Under the flat base plate of a small quadcopter, two rubber straps, 21.5 mm to either side of the centre, pull a soft lithium cell of 63 x 17 x 6.5 mm upward. Two screw heads stand 1.3 mm down from the plate, 18 mm to either side of the centre along the cell's length, and must not press into it. This piece sits at the centre, on a round land 11 mm across, and keeps the cell away from them. The cell is changed every few minutes of flying. Make 200 a year.

A soft spacer that stays on the plate does this, so I cut a disc from self-adhesive foam sheet. At 10 mm across it leaves half a millimetre of the land free all round for sticking it on by hand.

The thickness follows from the screw heads. Foam 3 mm thick, squeezed by a third under the straps, still holds the cell 2 mm from the plate and so 0.7 mm off the heads. A 2 mm sheet squeezed alike would leave 1.3 mm, which is no gap at all. The straps pull at equal distances on both sides, which keeps the cell level on a single pad in the middle.

CAD program (build123d, mm):

```python
"""Battery pad."""

from build123d import *

BATTERY_PAD_D, BATTERY_PAD_T = 10, 3  # squeezed by a third, it still keeps the cell off the screw heads
BOTTOM = (Align.CENTER, Align.CENTER, Align.MIN)

with BuildPart() as pad:
    Cylinder(BATTERY_PAD_D / 2, BATTERY_PAD_T, align=BOTTOM)

result = pad.part
```
